Fingers reach under a table's edge and pull this piece toward them to unlock the top, while a knee that pushes it up must never do so. Measured from the 9.9 mm pin it hangs on, which spans two steel cheeks 64 mm apart, a 6 mm wire link hooks in 24 mm below and 4 mm toward the table's middle, and has to be drawn 12 mm toward the edge; the fingers may use up to 50 N and 30 mm of travel, and knees need the space more than 60 mm below the pin. There are 4,000 to make a year, for indoor use.

The blade hangs 48 mm below the pin, twice as far as the link, so the fingers gain force. Drawing the link 12 mm moves the tip 12 x 48 / 24 = 24 mm.

Below the link the blade bends toward the table's middle and ends in a lip 15 mm from the pin's line. A knee pushing up there swings the paddle away from the edge, which is the locking way.

It is moulded in PA6-GF30, stiff enough for a 3.5 mm blade. At 63 mm wide it gives room for three fingers and leaves 0.5 mm to each cheek. Two bosses across the full width carry the pin in a 10.3 mm bore and the link in a 6.2 mm one. All faces draft by 0.6 degrees from the middle plane, so the mould parts there.

CAD program (FreeCAD, mm):

```python
"""Paddle. A blade that hangs from its pin and leans inward, so that a knee from below only shuts the latches.

The pin's axis is z, with z = 0 at the middle of the width; y is up and x points to the table's middle.
Only PADDLE_EYE gives its height as z.
"""

import math

import FreeCAD as App
import Part
from FreeCAD import Vector

LIGHT_DRAFT = 0.6
PIN_HOLE = 10.3
SHEET_T = 3
BRACKET_W = 70
CHEEK_GAP = BRACKET_W - 2 * SHEET_T
PADDLE_EYE = Vector(4, 0, -24)
PADDLE_W, PADDLE_T, PADDLE_REACH, PADDLE_LIP = CHEEK_GAP - 1, 3.5, 46, 15
LINK_HOLE = 6.2
SEAM_ANGLE = -85  # keeps the seams of the bosses inside the blade


def taper(at, d, height, draft):
    """A round boss or core along z that narrows away from the middle plane, or widens if the draft is negative."""
    end = d / 2 - height * math.tan(math.radians(draft))
    cone = Part.makeCone(d / 2, end, height, Vector(*at, 0))
    return cone.rotated(Vector(*at, 0), Vector(0, 0, 1), SEAM_ANGLE)


def rounded(corners, inset=0, height=0):
    """A flat outline from counterclockwise corners and their radii, moved inward by the inset."""
    points = [Vector(*at, height) for at, _ in corners]
    stops = []
    for i, (_, radius) in enumerate(corners):
        u = (points[i] - points[i - 1]).normalize()
        v = (points[(i + 1) % len(points)] - points[i]).normalize()
        inward = Vector(-u.y - v.y, u.x + v.x, 0)
        corner = points[i] + inward * (inset / (1 + u.dot(v)))
        if radius:
            # an outer corner gets tighter with the inset, an inner one wider
            radius += -inset if u.cross(v).z > 0 else inset
            turn = u.getAngle(v) / 2
            reach = radius * math.tan(turn)
            middle = corner + (v - u).normalize() * (radius / math.cos(turn) - radius)
            stops.append([corner - u * reach, middle, corner + v * reach])
        else:
            stops.append([corner])
    edges = []
    for stop, following in zip(stops, stops[1:] + stops[:1]):
        if len(stop) == 3:
            edges.append(Part.Arc(*stop).toShape())
        edges.append(Part.LineSegment(stop[-1], following[0]).toShape())
    return Part.Wire(edges)


x, z = PADDLE_EYE.x, PADDLE_EYE.z
half, knee = PADDLE_T / 2, 9 - PADDLE_REACH
corners = [((-half, 0), 0), ((x - half, z), 0), ((x - half, knee - 1), 10), ((PADDLE_LIP - 2.5, -PADDLE_REACH - 2.5), 1.5),
           ((PADDLE_LIP, -PADDLE_REACH), 1.5), ((x + half, knee + 0.5), 10 - PADDLE_T), ((x + half, z), 0), ((half, 0), 0)]
inset = PADDLE_W / 2 * math.tan(math.radians(LIGHT_DRAFT))
paddle = Part.makeLoft([rounded(corners), rounded(corners, inset, PADDLE_W / 2)], True, True)
for at, hole in (((0, 0), PIN_HOLE), ((x, z), LINK_HOLE)):
    paddle = (
        paddle
        .fuse(taper(at, hole + 2 * PADDLE_T + 0.4, PADDLE_W / 2, LIGHT_DRAFT))
        .cut(taper(at, hole, PADDLE_W / 2, -LIGHT_DRAFT))
    )

result = paddle.fuse(paddle.mirror(Vector(0, 0, 0), Vector(0, 0, 1))).removeSplitter()
Part.show(result)
```
